Three red LEDs shine into three light fibres on a sculpture. This part holds the LEDs in line with them. Datum: the middle fibre's axis.

- Fibres, 1.5 mm thick, lie on a vertical line at 6 mm pitch. The next plate in the stack holds their ends, which stand 0.3 mm out of it towards the LEDs.
- LEDs: 3.0 mm body, a 3.8 mm flange 1 mm thick, and 4.2 mm from flange to tip. They go in from the outside and must not touch the next plate.
- Two M2 screws, 10.5 mm above and below, run through the stack. Nuts 1.6 mm high separate this part from the next plate.
- A carrier plate, 3 mm thick, stands parallel to the fibres, its near face 4.5 mm to one side. A slot in it, 10.2 mm high and centred, holds this part by glue.
- Open to view, indoors, no load but its own leads.
- Yearly need: two.

Alignment is the whole job, and a laser cuts all the holes in one pass, so their pitch matches the fibres. I use 3 mm clear acrylic.

The thickness follows from the LED. Its tip reaches 4.2 - 3 = 1.2 mm past the plate into a 1.6 mm gap, which puts it 0.4 mm from the fibre plate without touching, and 0.4 - 0.3 = 0.1 mm from the fibre's end.

The LED holes are 3.1 mm, on the 6 mm pitch. That leaves 2.9 mm of acrylic between them, and the flanges rest on the outer face. Two 2.4 mm holes take the screws.

The body is 9 x 26 mm, so one long edge lies against the carrier. From that edge a tenon, 10 mm wide and 3 mm long, enters the slot and ends flush with the carrier's far face.

CAD program (build123d, mm):

```python
"""LED plate."""

from build123d import *

THIN = 3
M1_6 = 1.6
M2 = 2
M3 = 3
M6 = 6
CLEAR = {M1_6: 1.8, M2: 2.4, M3: 3.4, M6: 6.6}  # clearance holes
LAMP_PITCH = 6
LAMP_SCREW_Z = 10.5
LAMP_SIZE = (9, 26)
LAMP_TENON = 10
LAMP_HOLES, LAMP_SCREWS = [(0, k * LAMP_PITCH) for k in (-1, 0, 1)], [(0, s * LAMP_SCREW_Z) for s in (-1, 1)]
LED_HOLE = 3.1


def through(d, *points):
    with Locations(*points):
        Hole(d / 2)


hole = LED_HOLE

with BuildPart() as plate:
    with BuildSketch():
        RectangleRounded(*LAMP_SIZE, 1)
        with Locations((LAMP_SIZE[0] / 2, 0)):  # the tenon
            Rectangle(2 * THIN, LAMP_TENON)
    extrude(amount=THIN)
    through(hole, *LAMP_HOLES)
    through(CLEAR[M2], *LAMP_SCREWS)

result = plate.part
```
